The last piece of a burette, from which the solution falls into a flask.

- Datum: its upper seam, on a glass tube 8 mm outside and 3 mm bore.
- The tip is 53 mm below the seam.
- Must pass into flask necks of 20 mm bore.
- The liquid stands 826 mm above the tip at the zero line and 260 mm at the 100 mL line, in a tube of 15 mm bore.
- 100 mL must run out within 2 minutes, with the stopcock fully open.
- Knocked against flask rims in daily use.
- Silver nitrate and iodine solutions, shielded from light.
- 2,000 a year.

The tip's bore sets how fast the burette empties. At 1 mm, 100 mL takes about 40 s by head alone, which leaves time for losses in the stopcock and arm. At 0.6 mm the same sum gives about 112 s, and the losses would take it past 2 minutes. The real time has to be tested.

Thick-walled amber capillary tube, 8 mm outside and 3 mm bore, matches the seam above. It stays parallel for the first 26 mm and is then drawn down in the flame over the remaining 27 mm, bore and outside together. The tip is 3.6 mm across, so there is still 1.3 mm of glass round the hole to take knocks.

Nothing on the piece is wider than 8 mm, so it enters a 20 mm neck with room to spare.

The model, in CadQuery:

```python
"""Jet, from its upper seam. It is drawn upside down: z runs from the seam to the tip."""

import cadquery as cq

JET_D = 8
TIP_DROP = 98
OUTLET_L = 45  # the stopcock's outlet tube, above the seam; TIP_DROP counts it in, from the stopcock's axis
JET_L = TIP_DROP - OUTLET_L
PORT_D = 3
TIP_BORE = 1
JET_NECK = JET_L - 24
NECK_RADIUS = 60
JET = [(0, 0), (JET_D / 2, 0), (JET_D / 2, JET_NECK), (1.8, JET_L), (0, JET_L)]
JET_ROOM = [
    (0, -1),
    (PORT_D / 2, -1),
    (PORT_D / 2, JET_NECK),
    (TIP_BORE / 2, JET_L),
    (TIP_BORE / 2, JET_L + 1),
    (0, JET_L + 1),
]


def turned(outline):
    """An outline of (r, z) points, rounded at the neck and revolved about z."""
    r, z = outline[2]
    half = (
        cq.Sketch()
        .polygon(outline + outline[:1])
        .vertices(cq.selectors.NearestToPointSelector((r, z, 0)))
        .fillet(NECK_RADIUS)
        .reset()
    )
    return cq.Workplane("XZ").placeSketch(half).revolve(360, (0, 0, 0), (0, 1, 0))


result = turned(JET).cut(turned(JET_ROOM))
```
